- Joins one pole of a power board to a contactor, in a dry housing.
- Current: 80 A at 50 V, for minutes at a time.
- Datum: centre of the board's terminal.
- The contactor's terminal lies 24 mm away, at the same level. Both have M5 threads; the board's is 6 mm deep and its face 10 mm square.
- A barrier runs alongside, 7 mm from the line between the terminals. The opposite pole lies beyond it, 23 mm from that line.
- It must come off with a hand tool when the board is changed.
- Needed: 60 a year.

A cable with two lugs would hardly bend within 24 mm, and it would strain the board's solder joints. A straight bar fits, since both terminals lie level.

I take copper flat, 13 x 3 mm, sawn to 37 mm and drilled 5.5 mm at both ends. For 60 a year a saw and a drilling jig are enough; a punching tool would not pay. The edge stays 0.5 mm clear of the barrier.

The narrowest section is beside a hole: 7.5 × 3 = 22.5 mm², so 80 A make 3.6 A/mm². Between the holes the bar has about 0.011 mΩ and gives off 0.07 W, so it stays as cool as its terminals. At 3 mm thick it leaves an 8 mm screw 5 mm of thread, which doesn't bottom in the board's terminal. The holes' 0.5 mm of play takes up small errors in the terminals' places. Tin plating keeps the contact faces from oxidising.

The model, in FreeCAD:

```python
"""Bus bar."""

import FreeCAD as App
import Part
from FreeCAD import Vector

BLOCK_T = 12
DECK = (12, 62, 84)
SHELF_T = 4
DECK_UP, SHELF_TOP = DECK[0] + BLOCK_T, DECK[0] + BLOCK_T + SHELF_T
MODULES = {"Computer": ((63, 90, 20), (0, 39), (DECK_UP, 1), [(38, 0)]),
           "Ideal diode": ((50, 24, 18), (16, 0), (DECK[0], -1), [(34, -44), (34, 44)]),
           "Network switch": ((44, 92, 30), (0, 38), (SHELF_TOP, 1), [(114, 0)]),
           "Flight controller": ((40, 100, 18), (0, 42), (SHELF_TOP, 1), [(162, 0)]),
           "Brake chopper": ((30, 80, 20), (0, 32), (SHELF_TOP, 1), [(203, 0)]),
           "Contactor": ((26, 44, 30), (8, 0), (DECK_UP, -1), [(207, 0)])}
CONTACTOR_TERMINAL = (183, 11.5)
BUS_BAR = (13, 3)
BUS_BAR_LONG = MODULES["Contactor"][3][0][0] - CONTACTOR_TERMINAL[0]
CLEAR = {3: 3.4, 4: 4.5, 5: 5.5, 6: 6.6}


def bore(shape, places, d, depth, above=0):
    """Holes that go depth into the face at each place, and start above it."""
    return shape.cut([Part.makeCylinder(d / 2, depth + above, place - Vector(0, 0, depth))
                      for place in places])


def block(x, y, z):
    """A box between limits."""
    return Part.makeBox(abs(x[1] - x[0]), abs(y[1] - y[0]), abs(z[1] - z[0]),
                        Vector(min(x), min(y), min(z)))


def flat(points, z=0):
    return [Vector(x, y, z) for x, y in points]


BUS_BAR_HOLES = flat([(0, 0), (BUS_BAR_LONG, 0)], BUS_BAR[1])

wide, thick = BUS_BAR
bar = block((-wide / 2, BUS_BAR_LONG + wide / 2), (-wide / 2, wide / 2), (0, thick))
bar = bore(bar, BUS_BAR_HOLES, CLEAR[5], thick)

result = bar
Part.show(result)
```
